A drone's payload hangs from this part, which rests on four rubber buffers that keep vibration away from a laser scanner. From its centre, the buffers stand under it at x = ±52 and y = ±62 mm, each 15 mm across with an M4 thread; the payload adapter meets its underside with a 30 mm round stem and three M4 threads on a 20 mm circle, the first on the y axis. It carries 6 kg at 2 g, or 118 N, and must stay within 140 × 148 mm, because rails and their clamps lie outside; we need 4,000 a year, and carbon fibre is not available.

Four supports and one central load call for a flat plate with four arms. It is phenolic laminate, routed and drilled from sheet, so every feature is a through cut.

Half the load, 59 N, acts on the two buffers at one end, 57 mm beyond the pair of adapter screws at y = -5 mm. The waist there is 76 mm wide less two 4.5 mm holes. At 4 mm thick its section modulus is 179 mm³ and the stress is 19 MPa. A 2 mm plate would see four times that, about 75 MPa, which is too much for laminate under vibration.

Between the arms the outline is cut back, with 30 mm radii at the inner corners, because little load passes there. The corners round the buffers have 6 mm radii. The whole plate measures 124 × 144 mm. All seven holes are 4.5 mm, clearance for M4.

CAD program (CadQuery, mm):

```python
"""Floating plate."""

import cadquery as cq


def both(half):
    """An outline that is symmetric about its first axis."""
    return [*half, *((p[0], -p[1]) for p in reversed(half))]


CLEAR = {2: 2.4, 2.5: 2.9, 3: 3.4, 4: 4.5, 5: 5.5}
PLATE_T = 2
DAMPERS = [(x * 52, y * 62) for x in (1, -1) for y in (1, -1)]
ADAPTER_SCREW_R = 10


def make_floating_plate():
    x, y = DAMPERS[0]
    corners = both([
        (x - 14, y - 40),
        (x + 10, y - 6),
        (x + 10, y + 10),
        (x - 6, y + 10),
        (0, y - 18),
        (6 - x, y + 10),
        (-x - 10, y + 10),
        (-x - 10, y - 6),
        (14 - x, y - 40),
    ])
    plate = cq.Workplane("XY").polyline(corners).close().extrude(2 * PLATE_T)

    # Damper lugs, then the waists between them
    plate = plate.edges("|Z").filter(lambda e: abs(e.Center().y) > y - 12).fillet(6)
    plate = plate.edges("|Z").filter(lambda e: abs(e.Center().y) < y - 12).fillet(30)

    return (
        plate.faces(">Z")
        .workplane(origin=(0, 0, 0))
        .pushPoints(DAMPERS)
        .hole(CLEAR[4])
        .faces(">Z")
        .workplane(origin=(0, 0, 0))
        .polarArray(ADAPTER_SCREW_R, 90, 360, 3)
        .hole(CLEAR[4])
    )


result = make_floating_plate()
```
